The operator's panel runs along the front of a benchtop glue robot. Datum: x from the machine's middle, y = 0 at the frame's front face, z = 0 at the bench.

- The frame's front bar, 20 mm thick, has 5.5 mm holes at x ±70 and ±270, z 109. The deck's top is at z 130.
- Overall width is 650 mm, of which a 9 mm cap at each end takes its share. Keep 20 mm off the bench.
- Four push buttons (19 mm thread, 37 mm deep) at x -115, 108, 158 and 258, and an emergency stop (16 mm thread, 40 mm disc) at x 208, tilted toward a standing operator.
- A snap-in mains rocker, cut-out 28.7 x 22 mm for a 1.5 mm panel, at x 218, and a D-sub socket, screws 25 mm apart, at x -222, both at z 42. The socket's plug must seat fully.
- An M4 earth connection.
- A 100 N blow on the stop.
- Indoors, wiped clean; 300 a year.

The section is the same over 632 mm and only the openings differ, so I extrude it in 6063-T6 and mill the rest. At 300 a year the die is shared widely enough.

The controls sit on a face sloping at 32 degrees, about 54 mm long before its corners are rounded, which takes the 40 mm disc. Walls are 3 mm. A band 14 mm high in the lower front is thinned to 1.5 mm, so that the rocker snaps in and the D-sub plug seats.

The back is open from z 21.5 to 102, for nuts and leads. Above that a land 12 mm deep takes the M5 threads. The blow's downward part, 85 N at 40 mm, pries over the 7 mm below the screws: 85 x 40 / 7 = 486 N, which even one M5 carries.

Thicker spots in the profile take three countersunk M4 screws at each end. The threads stay free of anodising, for the earth.

The part in FreeCAD (millimetres):

```python
"""Console."""

import math
import FreeCAD as App
import Part
from FreeCAD import Vector

PITCH = {3: 0.5, 4: 0.7, 5: 0.8, 8: 1.25}
CLEAR = {3: 3.4, 4: 4.5, 5: 5.5, 8: 9}
BASE_W = 650
FOOT_H = 20
DECK_Z = 130
DECK_T = 6
BAR_H = 30
BAR_Z = DECK_Z - DECK_T - BAR_H / 2
CONSOLE_SCREW_X = (-270, -70, 70, 270)
CAP_T = 9
CONSOLE_L, CONSOLE_WALL = BASE_W - 2 * CAP_T, 3
SLOPE, SLOPE_Y, NOSE_Y, NOSE_Z, APRON_Y, APRON_Z = 32, -19, -65, 76, -46, 66
CREASE_R, NOSE_R, THROAT_R = 4, 9, 4
LIP_W, LIP_Z, LEDGE_Y, LEDGE_TOP, CONSOLE_FLOOR = 12, 102, -28, 29.5, 1.5  # inner lands for screws, and the floor
CAP_SCREWS = ((-6, 122), (-58, 87), (-39, 25.5))
BEAD_D = 10
KEY_DOWN, BUTTON_X, STOP_X = 25, (-115, 108, 158, 258), 208  # KEY_DOWN: down the slope from its crease
BUTTON_HOLE, STOP_HOLE = 19.2, 16.2
PANEL_Z, SOCKET_X, ROCKER_X = 42, -222, 218
PANEL_T, PANEL_H = 1.5, 14  # a thin band in the apron, so that a D-sub plug seats fully
CONSOLE_EARTH_AT = (250, LEDGE_Y, 26)
SOCKET_CUT, SOCKET_R, SOCKET_SCREWS = (20, 11.5), 2, 25  # D-sub, shell size E
ROCKER_CUT, RELIEF_D = (28.7, 22), 3.2
BACK = Vector(0, 1, 0)
FRONT = Vector(0, -1, 0)


def grid(width, depth, about=(0, 0)):
    return [(about[0] + i * width / 2, about[1] + k * depth / 2) for i in (-1, 1) for k in (-1, 1)]


def patch(y, z):
    """A bar as long as the console, between two values of each coordinate."""
    return Part.makeBox(CONSOLE_L, y[1] - y[0], z[1] - z[0], Vector(-CONSOLE_L / 2, y[0], z[0]))


def outline(points, radii):
    """A face through the points, with the corners rounded that radii names by their number.

    The last corner stays sharp.
    """
    points = [Vector(-CONSOLE_L / 2, y, z) for y, z in points]
    edges = []
    last = points[-1]
    for k, point in enumerate(points):
        if k not in radii:
            edges.append(Part.LineSegment(last, point).toShape())
            last = point
            continue
        r = radii[k]
        a = (points[k - 1] - point).normalize()
        b = (points[(k + 1) % len(points)] - point).normalize()
        half = a.getAngle(b) / 2
        start = point + a * (r / math.tan(half))
        end = point + b * (r / math.tan(half))
        middle = point + (a + b).normalize() * (r / math.sin(half) - r)
        edges.append(Part.LineSegment(last, start).toShape())
        edges.append(Part.Arc(start, middle, end).toShape())
        last = end
    return Part.Face(Part.Wire(edges))


def drilled(point, way, d, depth):
    """A hole's cylinder, from a point on a face that looks along way."""
    return Part.makeCylinder(d / 2, depth, Vector(*point), way * -1)


def tapped(point, way, m, depth):
    """A blind thread, with its core hole three pitches deeper."""
    core = drilled(point, way, m - PITCH[m], depth + 3 * PITCH[m])
    return drilled(point, way, m, depth).fuse(core)


def key_hole(x, d):
    """A hole in the console's slope, square to it."""
    s, c = math.sin(math.radians(SLOPE)), math.cos(math.radians(SLOPE))
    point = (x, SLOPE_Y - KEY_DOWN * c, DECK_Z - KEY_DOWN * s)
    return drilled(point, Vector(0, -s, c), d, CONSOLE_WALL + 1)


def console_outline():
    nose_top = DECK_Z - (SLOPE_Y - NOSE_Y) * math.tan(math.radians(SLOPE))
    corners = [(0, DECK_Z), (SLOPE_Y, DECK_Z), (NOSE_Y, nose_top), (NOSE_Y, NOSE_Z), (APRON_Y, APRON_Z), (APRON_Y, FOOT_H), (0, FOOT_H)]
    return outline(corners, {1: CREASE_R, 2: NOSE_R, 3: NOSE_R, 4: THROAT_R})


def console_profile():
    along = Vector(CONSOLE_L, 0, 0)
    face = console_outline()
    body = face.extrude(along)
    body = body.cut(face.makeOffset2D(-CONSOLE_WALL).extrude(along))
    body = body.cut(patch((APRON_Y + CONSOLE_WALL, 0), (FOOT_H, APRON_Z - 10)))
    body = body.cut(patch((APRON_Y + PANEL_T, 0), (PANEL_Z - PANEL_H / 2, PANEL_Z + PANEL_H / 2)))
    body = body.cut(patch((-LIP_W, 0), (FOOT_H, LIP_Z)))
    body = body.fuse(patch((-LIP_W, 0), (LIP_Z, DECK_Z)))
    body = body.fuse(patch((APRON_Y, LEDGE_Y), (FOOT_H, LEDGE_TOP)))
    body = body.fuse(patch((LEDGE_Y, 0), (FOOT_H, FOOT_H + CONSOLE_FLOOR)))
    bead = Part.makeCylinder(BEAD_D / 2, CONSOLE_L, Vector(-CONSOLE_L / 2, *CAP_SCREWS[1]), Vector(1, 0, 0))
    return body.fuse(bead).removeSplitter()


def apron_opening(x, size, r=0):
    corner = Vector(x - size[0] / 2, APRON_Y, PANEL_Z - size[1] / 2)
    opening = Part.makeBox(size[0], CONSOLE_WALL, size[1], corner)
    if r:
        opening = opening.makeFillet(r, [e for e in opening.Edges if e.BoundBox.YLength > CONSOLE_WALL / 2])
    return opening


ROCKER_RELIEFS = [(x, APRON_Y, z) for x, z in grid(ROCKER_CUT[0] - 2, ROCKER_CUT[1] - 2, (ROCKER_X, PANEL_Z))]

console = console_profile()
holes = [key_hole(x, BUTTON_HOLE) for x in BUTTON_X]
holes.append(key_hole(STOP_X, STOP_HOLE))
holes += [apron_opening(SOCKET_X, SOCKET_CUT, SOCKET_R), apron_opening(ROCKER_X, ROCKER_CUT)]
holes += [drilled(p, FRONT, RELIEF_D, CONSOLE_WALL) for p in ROCKER_RELIEFS]  # corner reliefs under the rocker's rim
for k in (-1, 1):
    holes.append(drilled((SOCKET_X + k * SOCKET_SCREWS / 2, APRON_Y, PANEL_Z), FRONT, CLEAR[3], CONSOLE_WALL))
holes += [drilled((x, 0, BAR_Z), BACK, 5, LIP_W) for x in CONSOLE_SCREW_X]
holes.append(tapped(CONSOLE_EARTH_AT, BACK, 4, 7.5))
for side in (-1, 1):
    holes += [tapped((side * CONSOLE_L / 2, y, z), Vector(side, 0, 0), 4, 9) for y, z in CAP_SCREWS]
for hole in holes:
    console = console.cut(hole)

result = console.removeSplitter()
Part.show(result)
```
